- Screws into a battery's lid, closes one cell and carries its relief valve.
- Datum: the seat in the lid, on the valve's axis; mm, up positive.
- The lid is threaded M18 × 2.5 from −1.5 to −10. An O-ring of 2 mm cord lies in a gland 1.5 deep and 23.2 across, under the seat. Above is a well, 26 across and 13 deep.
- A rubber cup, 10.4 bore and 4.5 deep, is stretched over the gas outlet from above. Gas lifts its wall and leaves sideways into a 5 mm channel at +6.
- A polypropylene head, with a spigot 21.2 across growing to 21.8, is welded on at +10.
- Tightened with 2 N m, about 550 N of pull. Acid vapour.
- Three million a year.

Because the head is welded on, the body is polypropylene too, which also stands the acid. It is injection moulded and parted under the flange, so no seam crosses the face that presses the O-ring.

The flange is 25.4 across and 2 thick. It seats hard on the lid, so the gland alone sets the ring's squeeze. The threaded shank is 9.5 long and engages for 8. Its 10.6 bore leaves 2.2 of wall under the thread's root: 87 mm², or 6 MPa at 550 N.

The nozzle is 11 across, which stretches the cup by 0.6, and its top at +7.5 has a small chamfer to start the rubber. Round it stands a cage, 2 thick and 10 high, that carries the head. Six windows, 7 wide, open it to the gap inside the well, and so to the channel, however far the thread has turned. They run out at the top, so they need no slides.

CAD program (FreeCAD, mm):

```python
"""Valve body. M18 shank, a flange that seats in the well, nozzle, and a cage whose windows let the gas into the lid's channel."""

import math

import FreeCAD as App
import Part
from FreeCAD import Vector

LID_DRAFT = 1
GLAND_H = 1.5
THREAD_D = 18
THREAD_H = 9.5
SHANK_BORE = 10.6
FLANGE_D = 25.4
VALVE_T = 2
CAGE_H = 10
NOZZLE_D, NOZZLE_BORE, NOZZLE_H, GAS_WINDOWS, GAS_WINDOW_W = 11, 7.4, 7.5, 6, 7

r, shank, outer, inner, nozzle, bore = THREAD_D / 2, SHANK_BORE / 2, FLANGE_D / 2, FLANGE_D / 2 - VALVE_T, NOZZLE_D / 2, NOZZLE_BORE / 2
chamfer = 0.4
nozzle_slope = 0.05 / (NOZZLE_H - VALVE_T)

section = [Vector(x, 0, z) for x, z in (
    (shank + 0.1, -THREAD_H), (r - chamfer, -THREAD_H), (r, -THREAD_H + chamfer), (r, 0),
    (outer, 0), (outer - 0.15, CAGE_H), (inner, CAGE_H), (inner - 0.2, VALVE_T),
    (nozzle + 0.05, VALVE_T), (nozzle + chamfer * nozzle_slope, NOZZLE_H - chamfer), (nozzle - chamfer, NOZZLE_H),
    (bore, NOZZLE_H), (bore + 0.15, VALVE_T), (shank - 0.1, -GLAND_H))]
body = Part.Face(Part.makePolygon(section + section[:1])).revolve(Vector(0, 0, 0), Vector(0, 0, 1), 360)


def window_outline(z, grow):
    x, y = 2.5 * VALVE_T / 2 + grow, GAS_WINDOW_W / 2 + grow
    return Part.makePolygon([Vector(inner + i * x, j * y, z) for i, j in ((-1, -1), (1, -1), (1, 1), (-1, 1), (-1, -1))])


window = Part.makeLoft([window_outline(VALVE_T, 0),
                        window_outline(VALVE_T + CAGE_H, CAGE_H * math.tan(math.radians(LID_DRAFT)))], True, True)
windows = [window.rotated(Vector(0, 0, 0), Vector(0, 0, 1), i * 360 / GAS_WINDOWS) for i in range(GAS_WINDOWS)]

result = body.cut(windows).removeSplitter()
Part.show(result)
```
